Between a robot's base and its lower arm sits the body that swivels. Datum: swivel axis (z), foot plane z = 0, x forward, y left; mm.

1. Swivel reducer from below at z 320: pilot 383, sixteen M12 on Ø415. Its motor stands at radius 157, 215° from x, flange at z 422: pilot 114.3, four M12 on Ø200.
2. Cables, Ø27, rise on the axis in the base's Ø100 sleeve. Round it the body holds a seal 100 x 120 x 10 and, from z 392, the 61824 bearing (Ø150 x 16) of the swivel reducer's centre gear. A Ø174 hood, three M5 on Ø160, sits over them at z 422.
3. Shoulder axis along y at x 285, z 650. Reducer at y 60: pilot 345, twenty-four M12 on Ø371. Coaxial motor flange at y 127, as in 1.
4. Gas spring on a Ø35 pin at x 285, z 402, seat y −167.5; 20 kN.
5. Two Ø75 buffers meet the arm 225 up from the shoulder, y 50, at 77° forward and 61° back. The arm's weight puts 21 kN on a buffer, and the shoulder's peak torque comes on top.
6. A Ø60 stop pin hangs at x 262, y 0. At z 258 the swivel drive loads it with 36 kN, and a crash with up to 150 kN, while a crush ring on the base flattens.
7. Shoulder torque peaks at 15.2 kN m. 1,500 a year.

Two large reducers at right angles, a 20 kN spring and three stops all load one body, so I make it one casting. Ductile iron suits it: the weight stays close to the swivel axis, and threads and stop lugs need a tough metal.

The shape is a flat deck over the swivel reducer and an upright cheek beside the shoulder. The cheek narrows from y 108 to y 250, which gives draft for casting it on its side. A round shroud on it surrounds the inner half of the shoulder motor. Deck, cheek and shroud are hollowed from inside, with at least 16 mm left over the deck's pocket and 22 mm at the cheek's outer face.

The buffers sit on lugs with gussets that run into the shroud. The Ø60 pin gets a bore 80 mm deep in a solid boss, so that its load enters as a couple. In a crash 150 kN act 59 mm below the bore's mouth and press there with 150,000 / (60 x 80) x (1 + 6 x 99 / 80) = 263 MPa; the iron, GJS-500-7, yields at 300 or more.

Milling is from four sides. Seven holes lie askew to these and need a tilting head or table: the buffers' two threads, the shoulder's two grease ports, the cable bracket's two M8, which stand square to the deck's 1.5° slope, and, from the front, a gauge hole. The shoulder motor's pilot is bored from the reducer's side, so that the two run in line. Fits are ground, and the rest is painted.

The model, in build123d:

```python
"""Turret."""

import math
from collections import namedtuple
from functools import cache
from build123d import *

J2_X, J2_Z = 285, 650  # shoulder, from the swivel axis and the mounting face
STOCK = 3  # on cast faces that are machined
DRAFT = 1.5
TIGHT = 0.02
LEAD = 0.8
Thread = namedtuple("Thread", "pitch core clear head key")
M = {3: Thread(0.5, 2.5, 3.4, 5.5, 2.5), 4: Thread(0.7, 3.3, 4.5, 7, 3), 5: Thread(0.8, 4.2, 5.5, 8.5, 4), 6: Thread(1, 5, 6.6, 10, 5),
     8: Thread(1.25, 6.8, 9, 13, 6), 10: Thread(1.5, 8.5, 11, 16, 8), 12: Thread(1.75, 10.2, 13.5, 18, 10),
     16: Thread(2, 14, 17.5, 24, 14), 20: Thread(2.5, 17.5, 22, 30, 17)}
GAUGE_HOLE = (6, 8)  # one on each side of every joint: a two-pin gauge drops into the pair at the axis's zero
Reducer = namedtuple("Reducer", "od pilot pcd count m flange nose spigot room out hub recess bore out_pcd group step out_m crank sun ratio rated kg")
RV1 = Reducer(440, 383, 415, 16, 12, 45, 20, 20, 72, 75, 320, 180, 138, 250, 4, 24, 16, 112, 76, 34.6, 3136, 80)
RV2 = Reducer(395, 345, 371, 24, 12, 45, 40, 20, 42, 95, 300, 170, 60, 240, 6, 15, 16, 88, 25, 203.5, 7000, 102)
Motor = namedtuple("Motor", "side corner pilot pcd m flange frame brake encoder shaft key_w key_h rated peak kw amps mm2 plug kg")
BIG = Motor(180, 230, 114.3, 200, 12, 18, 150, 190, 225, 32, 10, 3, 28.6, 71.5, 4.5, 18, 4, 23, 24)
MOTOR_OFF = 67  # a coaxial motor's flange behind its reducer's mounting face
Bearing = namedtuple("Bearing", "name bore od width grams")
B61824 = Bearing("61824", 120, 150, 16, 540)
SLEEVE_SEAL = (100, 120, 10)
BUFFER_D = 75
BUFFER_M = 10
BUFFER_STUD = 15
DOG_R = 262
DOG_D = 60
DOG_DEPTH = 80
DOG_BOSS = 104
J1_FACE, J2_FACE = 320, 60  # the reducers' mounting faces: z and y
CHEEK_Y = (108, 250)
CHEEK_IN = [(J2_X, J2_Z, 196), (-150, 462, 118), (-208, 369, 60), (345, 387, 78)]  # circles (x, z, r) of the inner face
CHEEK_OUT = [(J2_X, J2_Z - 20, 125), (-25, 440, 95), (-68, 368, 55), (315, 383, 70)]
DECK_Z = (314, 432)
DECK_PLAN = [(-261, 170, 35), (-251, -240, 170), (124, -240, 200), (198, -139, 40), (407, -118, 48), (415, 170, 35)]
SHROUD = [(0, 57), (209, 57), (212, 108), (206, 150, 70), (160, 256, 14), (134, 256, 7), (121, 130, 6), (0, 130)]  # (r, y) round the J2 motor
CHEEK_POCKET = ([(195, 462, 24), (50, 640, 30), (-150, 485, 47), (-205, 458, 20)], [(200, 455, 30), (75, 565, 30), (-62, 465, 30), (-88, 438, 20)])  # its mouth and its floor
DECK_POCKET, TURRET_WALL = [(242, -108, 20), (386, -98, 25), (388, 140, 60), (366, 222, 30), (242, 222, 20)], 22  # from below
DECK_ROOM = [(-236, 102, 30), (-228, -218, 150), (110, -218, 178), (182, -118), (222, -100, 20), (222, 222, 25), (-95, 222, 40)]  # the gear room above the reducer's screws
DECK_ROOM_Z = 353
CHIMNEY = [(246, 126, 16), (382, 126, 16), (358, 208, 24), (246, 208, 16)]  # from the deck's pocket into the shroud
SHROUD_ROOM = [(140, 126, 8), (193, 126, 8), (186, 158, 30), (162, 208, 6), (146, 208, 6)]  # (r, y)
CABLE_WAY = (0, 520, 56)  # x, z and diameter, through the cheek
J1_MOTOR_ANGLE, J1_MOTOR_Z = 215, 422
STOP_R, STOP_Y, STOP_OFF, STOP_ANGLES = 225, 50, 175, (77, -61)
STOP_TAPER, STOP_LEAN = 3, 5  # as the arm's side
STOP_LUG = [(0, -43), (46, -43), (56, 70), (0, 70)]  # behind the buffer, and from it toward the axis
STOP_GUSSET = [(0, -46, 2), (49, -46, 4), (62, 108, 30), (-4, 192), (-25, 105), (0, 52, 20)]
HOOD_ID = 106
HOOD_FLANGE = 174
HOOD_PCD = 160
J1_BEARING_Z, J1_RELIEF = 392, (142, 2)  # the floor touches the outer ring only; inner ring and gear run clear of it and of the seal
BALANCER_Y = -180
ANCHOR_DROP = 248
EYE_W = 25
EYE_BORE = 35
PIN_DEPTH = 40
MODULE = 2
J1_TEETH = (27, 130)
X, Y, Z = Vector(1, 0, 0), Vector(0, 1, 0), Vector(0, 0, 1)


def sin(degrees):
    return math.sin(math.radians(degrees))


def cos(degrees):
    return math.cos(math.radians(degrees))


def tan(degrees):
    return math.tan(math.radians(degrees))


def polar(r, degrees):
    return (r * cos(degrees), r * sin(degrees))


def circle_of(pcd, count, start=None):
    """A bolt circle; unless told otherwise its holes straddle the x axis."""
    return [polar(pcd / 2, (180 / count if start is None else start) + k * 360 / count) for k in range(count)]


def corners(w, h):
    return [(sx * w / 2, sy * h / 2) for sx, sy in ((1, 1), (-1, 1), (-1, -1), (1, -1))]


def facing(way, x=0, y=0, z=0):
    """The plane through a point that looks along one of the axes."""
    return Plane((x, y, z), x_dir=Y if way.X else X, z_dir=way)


def back(plane, offset=0):
    """That plane, moved along its normal and looking the other way."""
    return Plane(plane.offset(offset).origin, x_dir=plane.x_dir, z_dir=-plane.z_dir)


def spot(plane, u, v, w=0, turn=0):
    return Plane(plane.location * Pos(u, v, w) * Rot(0, 0, turn))


def hull(circles, plane=Plane.XY):
    """The face inside a band round circles (u, v, r), listed anticlockwise."""
    normals = [math.degrees(math.atan2(b[1] - a[1], b[0] - a[0]) - math.acos((a[2] - b[2]) / math.dist(a[:2], b[:2])))
               for a, b in zip(circles, [*circles[1:], circles[0]])]
    rim = lambda c, angle: Vector(c[:2]) + Vector(polar(c[2], angle))
    edges = []
    for k, c in enumerate(circles):
        enter, leave = normals[k - 1], normals[k]
        edges.append(Edge.make_three_point_arc(rim(c, enter), rim(c, enter + (leave - enter) % 360 / 2), rim(c, leave)))
        edges.append(Edge.make_line(rim(c, leave), rim(circles[(k + 1) % len(circles)], leave)))
    return plane * Face(Wire(edges))


def outline(points, plane=Plane.XY):
    """A face through corners (u, v), or (u, v, radius) where they are rounded."""
    with BuildSketch() as sketch:
        with BuildLine():
            Polyline(*(p[:2] for p in points), close=True)
        make_face()
        for u, v, radius in (p for p in points if len(p) == 3):
            fillet(sketch.vertices().sort_by_distance((u, v, 0))[0], radius)
    face = sketch.face()
    return plane * (face if face.normal_at().Z > 0 else -face)


def oblong(w, h, r, plane=Plane.XY):
    return hull([(u, v, r) for u, v in corners(w - 2 * r, h - 2 * r)], plane)


def disc(d, plane=Plane.XY):
    return Face(Wire.make_circle(d / 2, plane))


def turned(profile, plane=Plane.XY, mode=Mode.ADD):
    """Revolves a profile (r, height) about the plane's normal."""
    section = outline(profile, Plane(plane.origin, x_dir=plane.x_dir, z_dir=-plane.y_dir))
    return revolve(section, Axis(plane.origin, plane.z_dir), mode=mode)


def band(bore, od, low, high):
    return [(bore / 2, low), (od / 2, low), (od / 2, high), (bore / 2, high)]


Seat = namedtuple("Seat", "name at d high cored keep fit", defaults=(0, 0, False))
Flat = namedtuple("Flat", "name at w h high")
Groove = namedtuple("Groove", "name at d high through keep corner", defaults=(0, 0))  # cut sideways: from a bore, or with keep from outside a flange; with corner it is square
Holes = namedtuple("Holes", "name at points d deep m thread pitch", defaults=(0, 0, 0))
FLAT_CORNER = 10


def tapped(name, at, points, m, thread):
    return Holes(name, at, points, M[m].core, thread + 2 * M[m].pitch, m, thread, M[m].pitch)


def tapped_through(name, at, points, m, wall):
    return tapped(name, at, points, m, wall + 2.5 * M[m].pitch)


def grease_port(at, deep):
    return Holes("grease port", at, [(0, 0)], 9, deep, 10, 11, 1)


def gauge_hole(way, x, y, z):
    return Holes("gauge", facing(way, x, y, z), [(0, 0)], *GAUGE_HOLE)


def buffer_seat(at):
    return tapped("buffer", at, [(0, 0)], BUFFER_M, BUFFER_STUD + 3)


def pin_seat(at, deep=PIN_DEPTH + 1, face_d=96, d=EYE_BORE):
    return [Seat("pivot face", at, face_d, 2 * STOCK), Seat("pin bore", at.offset(-deep), d, deep, fit=True),
            tapped("pin screw", at.offset(-deep), [(0, 0)], 12, 20)]


def machine(*groups):
    """Takes the listed features off the part being built."""
    for cut in (cut for group in groups for cut in group):
        if isinstance(cut, Holes):
            r = cut.d / 2
            mouth = [(r, -cut.thread), (cut.m / 2, -cut.thread), (cut.m / 2, 2)] if cut.m else [(r, 2)]
            hole = turned([(0, -cut.deep - r / tan(59)), (r, -cut.deep), *mouth, (0, 2)], mode=Mode.PRIVATE)
            add([spot(cut.at, *p) * hole for p in cut.points], mode=Mode.SUBTRACT)
        elif isinstance(cut, Flat):
            extrude(oblong(cut.w, cut.h, FLAT_CORNER, cut.at), cut.high, mode=Mode.SUBTRACT)
        elif isinstance(cut, Groove) and cut.corner:
            extrude(oblong(cut.d, cut.d, cut.corner, cut.at), cut.high, mode=Mode.SUBTRACT)
        elif isinstance(cut, Groove):
            turned(band(cut.keep, cut.d, 0, cut.high), cut.at, Mode.SUBTRACT)
        else:
            r, k, h = cut.d / 2, cut.keep / 2, cut.high
            wall = [(r, h - LEAD), (r + LEAD, h)] if cut.fit else [(r, h)]
            spigot = [(k - LEAD, h), (k, h - LEAD)] if k else [(0, h)]
            turned([(k, 0), (r, 0), *wall, *spigot], cut.at, Mode.SUBTRACT)


def case_holes(rv):
    return circle_of(rv.pcd, rv.count)


def case_screw(rv, aluminium):
    """Its length: it goes about 1.5 diameters into iron, and 2.5 into aluminium."""
    return 5 * math.floor((rv.flange + (2.7 if aluminium else 1.7) * rv.m) / 5)


def case_seat(rv, at, face_d, cored, high=2 * STOCK, aluminium=False):
    """What a housing needs for a reducer's case: face, pilot bore and tapped holes."""
    return [Seat("reducer face", back(at), face_d, high, rv.pilot - 16),
            Seat("reducer pilot", back(at, rv.room), rv.pilot, rv.room, cored, fit=True),
            tapped("reducer case", back(at), case_holes(rv), rv.m, case_screw(rv, aluminium) - rv.flange + 3)]


def motor_seat(motor, at, wall, high=2 * STOCK):
    return [Seat("motor face", at, motor.corner + 4, high, motor.pilot - 16),
            Seat("motor pilot", at.offset(-wall), motor.pilot, wall, motor.pilot - 16, fit=True),
            tapped_through("motor screws", at, circle_of(motor.pcd, 4), motor.m, wall)]


def line_bore(rv, at):
    """The motor's pilot, bored from the reducer's side so that the two run in line."""
    return Seat("motor pilot", back(at, MOTOR_OFF + STOCK + 1), BIG.pilot, MOTOR_OFF + STOCK + 1 - rv.room, BIG.pilot - 16, fit=True)


def side(y):
    """The (x, z) plane of a link at that y, seen from the robot's right."""
    return facing(-Y, y=y)


J1_CASE = J1_CARRIER = facing(Z, z=J1_FACE)
J2_CASE = facing(Y, J2_X, J2_FACE, J2_Z)
J1_CENTRES = MODULE * sum(J1_TEETH) / 2
SLEEVE_SEAL_SEAT = facing(-Z, z=J1_BEARING_Z + B61824.width + J1_RELIEF[1] + SLEEVE_SEAL[2])
J1_MOTOR = spot(facing(Z, z=J1_MOTOR_Z), *polar(J1_CENTRES, J1_MOTOR_ANGLE), turn=J1_MOTOR_ANGLE)
HOOD_SEAT, HOOD_HOLES = spot(facing(Z, z=J1_MOTOR_Z), 0, 0, turn=J1_MOTOR_ANGLE), circle_of(HOOD_PCD, 3)
J2_MOTOR = J2_CASE.offset(MOTOR_OFF)
PIVOT_Y = BALANCER_Y + EYE_W / 2
ANCHOR = facing(-Y, J2_X, PIVOT_Y, J2_Z - ANCHOR_DROP)
DECK_TOP = Plane((0, CHEEK_Y[0], DECK_Z[1]), x_dir=X, z_dir=(0, -sin(DRAFT), cos(DRAFT)))
DECK_PAD, BRACKET_HOLES = spot(DECK_TOP, 50, -272), [(12, -15), (12, 15)]
J2_LUGS = [Plane(Pos(J2_X, 0, J2_Z) * Rot(0, angle, 0) * Pos(sign * STOP_OFF, STOP_Y, STOP_R) * Rot(0, -sign * STOP_LEAN, 0) * facing(-sign * X).location)
           for angle, sign in zip(STOP_ANGLES, (1, -1))]
J2_STOPS = [Plane(lug.origin, z_dir=lug.z_dir - Y * tan(STOP_TAPER)) for lug in J2_LUGS]
TURRET_PORTS = [*(grease_port(facing(Z, *spot(DECK_TOP, *at).origin), 43) for at in ((125, -185), (120, -62))),
                *(grease_port(Plane(Pos(J2_X, 0, J2_Z) * Rot(0, angle, 0) * Pos(0, 90, 211) * Rot(3.4, 0, 0)), 42) for angle in (-45, 75))]
DOG_SEAT = facing(-Z, DOG_R, 0, DECK_Z[0] + STOCK)
TURRET_GAUGES = [gauge_hole(Y, 0, CHEEK_Y[1], 360), gauge_hole(X, J2_X + 210, 72, J2_Z)]
TURRET_UNDER = [*case_seat(RV1, J1_CASE, RV1.od + 8, 130, 12),
                Seat("bearing seat", facing(-Z, z=J1_BEARING_Z + B61824.width), B61824.od - TIGHT, B61824.width, 100, fit=True),
                Seat("relief", SLEEVE_SEAL_SEAT.offset(SLEEVE_SEAL[2]), *J1_RELIEF, 100),
                Seat("seal seat", SLEEVE_SEAL_SEAT, SLEEVE_SEAL[1], SLEEVE_SEAL[2], 100, fit=True),
                Groove("hood seat", HOOD_SEAT, HOOD_FLANGE + 2, 10, HOOD_ID), *pin_seat(DOG_SEAT, DOG_DEPTH, DOG_D + 12, DOG_D)]
DECK_HOLES = tapped_through("accessory holes", facing(Z, 352, -25, DECK_Z[1]), corners(30, 90), 8, TURRET_WALL)
TURRET_REST = Seat("rest for the fixture", facing(Z, J2_X, CHEEK_Y[0] - 8, J2_Z + SHROUD[2][0] - 4), 120, 2 * STOCK)
TURRET_TOP = [*motor_seat(BIG, J1_MOTOR, J1_MOTOR_Z - J1_BEARING_Z + 1, 12), tapped("cable bracket", DECK_PAD, BRACKET_HOLES, 8, 13),
              *map(buffer_seat, J2_STOPS), *TURRET_PORTS, DECK_HOLES, tapped("hood", HOOD_SEAT, HOOD_HOLES, 5, 10)]
TURRET_RIGHT = [*case_seat(RV2, J2_CASE, RV2.od + 3, 98, STOCK + 1), line_bore(RV2, J2_CASE), *pin_seat(ANCHOR)]
TURRET_PADS = Holes("accessory holes", facing(Y, 0, CHEEK_Y[1], 460), [(-40, 10), (130, 10), (40, -20), (-40, -20)], M[8].core, TURRET_WALL + 3, 8, 14, M[8].pitch)
TURRET_LEFT = [*motor_seat(BIG, J2_MOTOR, MOTOR_OFF - RV2.room + 1), TURRET_PADS]


def stop_lug(face, span):
    """A buffer's post, on a gusset from the shroud; span: how much further the gusset goes, across the cheek's pocket."""
    rise = CHEEK_Y[0] - STOP_Y
    root, high = Plane(face.offset(rise * tan(STOP_TAPER)).origin + Y * rise, x_dir=-face.z_dir, z_dir=-Y), rise + BUFFER_D / 2 + 1
    inward = math.copysign(1, root.to_local_coords(J2_CASE.origin).Y)
    gusset = outline([(u, (v - span * (v < 0)) * inward, *r) for u, v, *r in STOP_GUSSET], root)
    with BuildPart() as lug:
        extrude(outline([(u, v * inward) for u, v in STOP_LUG], root), high, taper=STOP_TAPER)
        fillet(lug.edges().sort_by_distance(root.from_local_coords((20, STOP_LUG[0][1] * inward, high)))[0], BUFFER_D / 2)
        extrude(gusset, CHEEK_Y[0] - J2_FACE - 2, taper=STOP_TAPER)
        extrude(-gusset, 2, taper=STOP_TAPER)
    return lug.part


@cache
def turret_skin():
    lugs = [stop_lug(face, span) for face, span in zip(J2_LUGS, (0, 35))]
    with BuildPart() as cheek:
        loft([hull(CHEEK_IN, side(CHEEK_Y[0])), hull(CHEEK_OUT, side(CHEEK_Y[1]))])
        fillet(cheek.faces().sort_by(Axis.Y)[-1].edges(), 30)
    with BuildPart() as skin:
        extrude(outline(DECK_PLAN, facing(Z, z=DECK_Z[0])), 130)
        split(bisect_by=DECK_TOP, keep=Keep.BOTTOM)
        for end, radius in ((-1, 30), (0, 14)):
            fillet(skin.faces().sort_by(Axis.Z)[end].edges(), radius)
        split(bisect_by=side(CHEEK_Y[0] + 1), keep=Keep.TOP)
        add(cheek.part)
        split(bisect_by=facing(Z, z=DECK_Z[0]), keep=Keep.TOP)
        axis = facing(Y, J2_X, 0, J2_Z)
        turned([(0, SHROUD[-1][1]), (128, SHROUD[-1][1]), (134, 280), (0, 280)], axis, Mode.SUBTRACT)
        turned(SHROUD, axis)
        turned([(0, STOCK), (32, STOCK, 4), (39, PIVOT_Y - CHEEK_Y[0] - 1), (0, PIVOT_Y - CHEEK_Y[0] - 1)], ANCHOR)
        with BuildSketch(facing(-Y, J2_X, CHEEK_Y[0] + 2, DECK_Z[1] + 8)):
            RectangleRounded(130, 44, 6)
        extrude(amount=46, taper=3)
        add(lugs)
        turned([(0, -10), (RV2.pilot / 2 - STOCK, -10), (RV2.pilot / 2 - 4.5, RV2.room + 1), (BIG.pilot / 2 - 4, RV2.room + 1),
                (BIG.pilot / 2 - 5, CHEEK_Y[0] - J2_FACE), (BIG.pilot / 2 - 3, 80), (0, 80)], J2_CASE, Mode.SUBTRACT)
    return skin.part


@cache
def turret_rooms():
    """The gear room under the deck, and the hollows of deck, cheek and shroud."""
    with BuildPart() as gears:
        roof, shoulder = J1_BEARING_Z + 1, J1_BEARING_Z + B61824.width - STOCK
        turned([(0, 295), (RV1.pilot / 2 - STOCK, 295), (RV1.pilot / 2 - 5, roof), (B61824.od / 2 - 4, roof), (B61824.od / 2 - 4, shoulder),
                (53, shoulder), (53, 445), (0, 445)])
        extrude(disc(BIG.pilot - 8, J1_MOTOR.offset(-45)), 65)
        extrude(outline(DECK_ROOM, facing(Z, z=DECK_ROOM_Z)), roof - DECK_ROOM_Z)
    with BuildPart() as pocket:
        loft([hull(circles, side(y)) for circles, y in zip(CHEEK_POCKET, (CHEEK_Y[0] - 5, CHEEK_Y[1] - TURRET_WALL))])
        fillet(pocket.faces().sort_by(Axis.Y)[-1].edges(), 12)
        extrude(disc(2 * SHROUD[2][0] + 8, J2_CASE), CHEEK_Y[0] + TURRET_WALL - J2_FACE, mode=Mode.SUBTRACT)
        extrude(disc(CABLE_WAY[2], facing(Y, CABLE_WAY[0], CHEEK_Y[0], CABLE_WAY[1])), 150)
        turned(SHROUD_ROOM, facing(Y, J2_X, 0, J2_Z))
    with BuildPart() as hollow:
        extrude(outline(DECK_POCKET, facing(Z, z=295)), DECK_Z[1] - TURRET_WALL - 295, taper=2)
        fillet(hollow.faces().sort_by(Axis.Z)[-1].edges(), 8)
        extrude(disc(DOG_BOSS, DOG_SEAT.offset(30)), -DECK_Z[1] + DECK_Z[0] - 20, mode=Mode.SUBTRACT)
        extrude(disc(DOG_D - 10, DOG_SEAT.offset(20)), -DOG_DEPTH - 15)
        extrude(outline(CHIMNEY, facing(Z, z=DECK_ROOM_Z)), J2_Z - DECK_ROOM_Z)
        extrude(disc(2 * SHROUD_ROOM[-1][0] + 6, facing(Y, J2_X, 0, J2_Z)), CHEEK_Y[1], mode=Mode.SUBTRACT)
    return gears.part, hollow.part, pocket.part


with BuildPart() as turret:
    add(turret_skin())
    add(turret_rooms(), mode=Mode.SUBTRACT)
    machine(TURRET_UNDER, TURRET_TOP, TURRET_RIGHT, TURRET_LEFT, TURRET_GAUGES, [TURRET_REST])

result = turret.part
```
